Two 6 mm water tubes and a 4 mm cable leave the back of a benchtop unit and run over its top to a handset, inside a corrugated conduit. This piece turns them upward and holds the conduit's end.
- Datum: the outer face of the unit's upright rear wall, and the centre of the opening in it.
- Opening: 48 mm high, 24 mm wide. It is lined by a rubber grommet whose flange measures 51 × 27 mm and stands 1.2 mm proud.
- Fixing: two M4 nuts, pressed into the wall from inside, sit 52 mm apart, one on each side of the opening and 6 mm above its centre.
- The conduit leaves straight up. It needs a 20 mm round hole whose edge is no more than 1.2 mm thick, to lie between two of its ribs.
- Inside, a clip 24.5 mm across and 1.5 mm thick locks the conduit. It must lie flat round the hole.
- The conduit flexes whenever the handset is lifted or swung.
- The unit stands against a wall, so at most 35 mm may project.
- Yearly need: 2,000.

With only 35 mm behind the unit, the tubes must turn up at once. The piece is a hood over the opening, 34 mm wide, 64 mm high and 32 mm deep, moulded in ABS with 2.5 mm walls; only the sloping underside is thicker, up to 3 mm.

The conduit's hole is in the roof, 15 mm behind the rear wall. The clip is 24.5 mm across, so it keeps about 2 mm or more to the wall and to the hood's back. Inside, the hood is 29 mm wide at the wall, which clears the grommet's 27 mm flange.

A 2.5 mm edge would be too thick to lie between two ribs. A 90° countersink from outside thins it and also leads the conduit in. The countersink is level while the roof's inner face falls by 1° toward the back, so the edge grows toward the back. A countersink 1.3 mm deep would leave 1.05 mm near the wall but 1.38 mm at the back, 0.18 mm over the limit. It therefore goes 0.2 mm deeper, and the edge is 0.85 to 1.18 mm thick.

The underside slopes, because the tubes rise as they come out and leave the lower rear corner empty. The sides have 1° of draft toward the back. One slide in the mould forms the upright hole.

Two ears, with 4.5 mm holes 52 mm apart, take the screws beside the hood, where a driver reaches them.

The part in FreeCAD (millimetres):

```python
"""Hose outlet. It turns the tubes upward behind the rear wall.

The origin is the whole unit's: the wall's outer face lies at y = 214, the opening's centre at x = 0, z = 366.
+y points away from the unit, and z up.
"""

import math
import FreeCAD as App
import Part
from FreeCAD import Vector

Z = Vector(0, 0, 1)
SIDES = (-1, 1)
SHELL = 2.5
HOSE_GRIP = 20
HOSE_LIP = 1.2
REAR_Y = 214
HOOD_Z, HOOD_H, HOOD_EARS, HOSE_Y = 398, 64, [(s * 26, 372) for s in SIDES], 229


def slope(degrees):
    return math.tan(math.radians(degrees))


def polygon(points):
    """A closed wire through points."""
    return Part.makePolygon([Vector(*p) for p in points + points[:1]])


def spun(*outline):
    """An outline of (r, z), turned about z."""
    return Part.Face(polygon([(r, 0, z) for r, z in outline])).revolve(Vector(0, 0, 0), Z, 360)


def between(*outlines):
    """The body with straight sides through polygons."""
    return Part.makeLoft([polygon(points) for points in outlines], True, True)


def across(outline, half, draft=0):
    """An outline of (y, z), drawn out to both sides; it narrows toward +y by its draft."""
    return between(*([(s * (half - (y - outline[0][0]) * slope(draft)), y, z) for y, z in outline] for s in SIDES))


def hose_hole(at, way):
    """From outside: a lead-in of 90 degrees, which leaves a lip."""
    lead = SHELL - HOSE_LIP
    hole = spun((0, -1), (HOSE_GRIP / 2 + lead + 1, -1), (HOSE_GRIP / 2, lead), (HOSE_GRIP / 2, SHELL + 0.5), (0, SHELL + 0.5))
    return hole.transformed(App.Placement(at, App.Rotation(Z, way)).toMatrix())


def hose_hood(inset=0):
    r = 17 - inset
    return across([(REAR_Y - bool(inset), HOOD_Z - HOOD_H + inset * 1.4), (HOSE_Y + r, HOOD_Z - 26 + inset / 2),
                   (HOSE_Y + r, HOOD_Z - inset - 0.5), (REAR_Y - bool(inset), HOOD_Z - inset)], r, 1)


def ear_plate():
    """A slot around both ears, with their screw holes."""
    (x1, z), (x2, _) = HOOD_EARS
    r = 7
    low1, low2 = Vector(x1, REAR_Y, z - r), Vector(x2, REAR_Y, z - r)
    high1, high2 = Vector(x1, REAR_Y, z + r), Vector(x2, REAR_Y, z + r)
    outline = Part.Wire([
        Part.LineSegment(low1, low2).toShape(),
        Part.Arc(low2, Vector(x2 + r, REAR_Y, z), high2).toShape(),
        Part.LineSegment(high2, high1).toShape(),
        Part.Arc(high1, Vector(x1 - r, REAR_Y, z), low1).toShape(),
    ])
    plate = Part.Face(outline).extrude(Vector(0, SHELL, 0))
    holes = [Part.makeCylinder(2.25, SHELL + 2, Vector(x, REAR_Y - 1, z), Vector(0, 1, 0)) for x, z in HOOD_EARS]
    return plate.cut(holes)


outlet = ear_plate().fuse(hose_hood()).removeSplitter()
# The hole starts 0.2 below the roof's face: the inner face falls toward the back, and the lip must stay within HOSE_LIP there
outlet = outlet.cut([hose_hood(SHELL), hose_hole(Vector(0, HOSE_Y, HOOD_Z - 0.45), Z * -1)])

result = outlet.removeSplitter()
Part.show(result)
```
